Inside a 480 V generator's terminal box, the two outer poles of the breaker each need a conductor for 458 A down to the stator lead; that makes 160 a year, half of them for the left and half for the right. From the breaker's M10 terminal hole, which lies in a pocket 31.5 mm wide that ends 14 mm above and 14 mm below it, the conductor must move 30 mm outward and then go straight down through a current transformer with a 30.5 x 10.5 mm window, 79.5 to 109.5 mm below the hole, slipped on from the lower end. An M8 insulating post supports it at 136.5 mm, flush with the breaker's terminal, and M10 holes for cable lugs are wanted at 171.5 and 201.5 mm, in warm and dusty air.

The bar is 30 x 10 mm, which just passes the transformer's window. Beside an 11 mm hole 190 mm² remains, so 458 A gives 2.4 A/mm². A 6 mm bar would run at 4.0.

The sideways step has to fit between the transformer and the breaker's case. With its rounded corners it takes 58 of the 65.5 mm there, and the bar is straight again before it enters the pocket. In the slanting part the bar is 25 mm wide, or 250 mm², still more than beside the holes.

Bent on edge to the same 20 mm inside radius, a 30 mm bar would stretch by 15/35 = 43% at its outer side. So the shape is laser-cut from 10 mm copper plate, holes included.

Terminal and post are flush, so the bar stays flat. Turned over, it fits the opposite pole, and one part serves both sides.

The part in CadQuery (millimetres):

```python
"""Cranked line bar. z points up and y outward; the hole for the breaker's terminal lies at y = 0, z = 501.5."""

import cadquery as cq

BREAKER_Z = 615
POLE_PITCH = 45
PAD_REACH = 113.5
BAR_W, BAR_T, BAR_SPREAD = 30, 10, 75

LINE_POST_Z = 365
LINE_END = 285

spread = BAR_SPREAD - POLE_PITCH

centre = [(spread, LINE_END), (spread, 432), (0, 478), (0, BREAKER_Z - PAD_REACH + 13)]
corners = [(y - BAR_W / 2, z) for y, z in reversed(centre)] + [(y + BAR_W / 2, z) for y, z in centre]

bar = (
    cq.Workplane("YZ", origin=(BAR_T / 2, 0, 0))
    .polyline(corners)
    .close()
    .extrude(-BAR_T)
    .edges("|X")
    .edges(cq.selectors.BoxSelector((-BAR_T, -BAR_W, 422), (BAR_T, spread + BAR_W, 488)))
    .fillet(20)
    .pushPoints([(0, BREAKER_Z - PAD_REACH), (spread, LINE_END + 15), (spread, LINE_END + 45)])
    .hole(11)
    .pushPoints([(spread, LINE_POST_Z)])
    .hole(9)
)

result = bar
```
